When a motor's power socket is plugged on, its earth blade must find a spring contact joined to the bare aluminium rear bracket. Design that contact.

Take x to the right and y up from the motor's axis, seen from the shaft end, and z forward from the bracket's pad. The pad is a 6.5 mm wide oblong with an M3 thread at (14.9, 12.5) and a pip, 2.2 mm across and 1 high, at (10.3, 16.5).

The blade comes down along y at x = 5.4, z = 4.4 and stops at y = 20.5. It is 1.2 mm wide in x and 0.6 mm thick in z.

A live fork's side stands at x = 2.85; keep 2 mm from it. The blade in it reaches x = 3.2. A circuit board, which carries the live phases, covers everything beyond z = 5.7. At the pad the bearing boss reaches radius 16.37.

It carries fault current only, near 100 °C, and the socket is rarely unplugged. 50,000 a year.

One strip of 0.5 mm phosphor bronze does both jobs: it conducts and it springs. It is stamped, bent once and tinned.

The flat part is an oblong 5.2 mm wide with a 3.2 mm hole for the screw and a 2.3 mm hole over the pip. The pip stops the lug turning while the screw is tightened, so the fork stays in line with the blade. At a width of 5.6 mm the oblong's inner edge would pass 16.36 mm from the axis and touch the bearing boss; 5.2 mm clears the boss by 0.2 mm.

The strip turns up with a 1 mm inside radius into a leg centred on x = 5.4. The leg ends in two prongs that open upward, one on each side of the blade's thickness. Their gap is 0.42 mm, so the 0.6 mm blade opens each by 0.09 mm. Over 3.9 mm of length that gives 3 × 110,000 × 0.0038 × 0.09/3.9³, about 2 N a prong.

The fork is 1.8 mm wide and leaves 0.4 mm to the board, whose near face must therefore be free of copper within 2 mm of the fork. The live fork is 2.3 mm away. The blade in it is 1.95 mm from the leg, but only 1.6 mm from the earth blade, whose side stands at x = 4.8. So the socket sets the smallest gap, and moving the leg would not widen it.

The part in OpenSCAD (millimetres):

```openscad
// Earth lug. Lies on its pad in the rear bracket, and turns up into a fork for the earth blade.
//
// Here z = 0 is the motor's mounting face, so the pad lies at z = -72.5.

$fn = 96;
eps = 0.01;

PAD_Z = -72.5;
EARTH_R = 19.4;
EARTH_ANGLE = 40;
EARTH_D = 3;
PIP_ANGLE = 58;
PIP_D = 2.2;
BLADE_X = 5.4;
BLADE_Z = -68.1;
BLADE_T = 0.6;
FORK_T = 0.5;
FORK_W = 1.8;
FORK_TIP_W = 1.6;
FORK_SLOT = 0.8;
FORK_BITE = 0.09;    // each prong presses on the blade with a flat land
FORK_LAND = 0.2;
// heights above the axis
FORK_THROAT = 19;
FORK_GRIP = 23;
FORK_TIP = 23.5;
LUG_W = 5.2;         // the width clears the bearing boss by 0.2
LUG_BEND_R = 1;
LUG_FOOT = 15.8;

function polar(radius, angle) = radius * [cos(angle), sin(angle)];

function unit(v) = v / norm(v);

// Points of the arc that rounds corner p, between its neighbours a and b.
function corner(a, p, b, r) =
    r == 0 ? [p] :
    let (
        u = unit(a - p),
        v = unit(b - p),
        angle = acos(u * v),
        centre = p + unit(u + v) * r / sin(angle / 2),
        from = p + u * r / tan(angle / 2) - centre,
        start = atan2(from.y, from.x),
        sweep = (180 - angle) * sign(cross(v, u)) * -1,
        turn = cross(-u, v) > 0 ? abs(sweep) : -abs(sweep),
        steps = ceil(abs(turn) * $fn / 360)
    )
    [for (i = [0 : steps]) centre + polar(r, start + turn * i / steps)];

// A closed outline through corners [x, y, radius].
module outline(points) {
    n = len(points);
    xy = [for (p = points) [p[0], p[1]]];
    polygon([
        for (i = [0 : n - 1])
            each corner(xy[(i + n - 1) % n], xy[i], xy[(i + 1) % n], points[i][2])
    ]);
}

EARTH_AT = polar(EARTH_R, EARTH_ANGLE);
PIP_AT = polar(EARTH_R, PIP_ANGLE);

// An oblong round the earth screw and the pip.
module earth_pad(width) {
    hull()
        for (place = [EARTH_AT, PIP_AT])
            translate(place) circle(d = width);
}

function both_sides(points) = concat(
    points,
    [for (i = [len(points) - 1 : -1 : 0]) [points[i][0], -points[i][1], points[i][2]]]
);

// Corners [y, z, radius] of two tapered prongs that open upward, from the front one round to the rear one; drawn into their blade.
function fork() =
    let (
        grip = BLADE_T / 2 - FORK_BITE,
        prong = [
            [FORK_THROAT, FORK_W / 2, 0],
            [FORK_TIP, FORK_TIP_W / 2, 0.1],
            [FORK_TIP, FORK_SLOT / 2 + 0.15, 0],
            [FORK_GRIP, grip, 0.2],
            [FORK_GRIP - FORK_LAND, grip, 0.2],
            [FORK_GRIP - 0.7, FORK_SLOT / 2, 0],
            [FORK_THROAT, FORK_SLOT / 2, 0.35]
        ]
    )
    [for (p = both_sides(prong)) [p[0], BLADE_Z + p[1], p[2]]];

LUG_X = BLADE_X + FORK_T / 2 + LUG_BEND_R;    // where the lug's bend leaves its pad
LUG_HOLES = [[EARTH_AT, EARTH_D + 0.2], [PIP_AT, PIP_D + 0.1]];

leg_x = BLADE_X - FORK_T / 2;
bend_z = PAD_Z + FORK_T + LUG_BEND_R;

LUG_LEG = concat(
    [
        [FORK_THROAT, bend_z, 0],
        [LUG_FOOT, bend_z, 0],
        [LUG_FOOT, BLADE_Z + FORK_W / 2, 1]
    ],
    fork()
);

module lug_base() {
    earth_pad(LUG_W);
    translate([LUG_X, LUG_FOOT])
        square([PIP_AT.x - LUG_X, FORK_THROAT - LUG_FOOT]);
}

// A quarter ring, run on by eps into the pad and the leg.
module bend_profile() {
    outer = LUG_BEND_R + FORK_T;
    intersection() {
        difference() {
            circle(outer);
            circle(LUG_BEND_R);
        }
        translate([-LUG_W, -LUG_W]) square(LUG_W);
    }
    translate([-outer, -eps]) square([FORK_T, 2 * eps]);
    translate([-eps, -outer]) square([2 * eps, FORK_T]);
}

module lug() {
    translate([0, 0, PAD_Z])
        linear_extrude(FORK_T)
            difference() {
                lug_base();
                for (hole = LUG_HOLES)
                    translate(hole[0]) circle(d = hole[1]);
            }
    translate([LUG_X, FORK_THROAT, bend_z])
        rotate([90, 0, 0])
            linear_extrude(FORK_THROAT - LUG_FOOT)
                bend_profile();
    translate([leg_x, 0, 0])
        rotate([90, 0, 90])
            linear_extrude(FORK_T)
                outline(LUG_LEG);
}

lug();
```
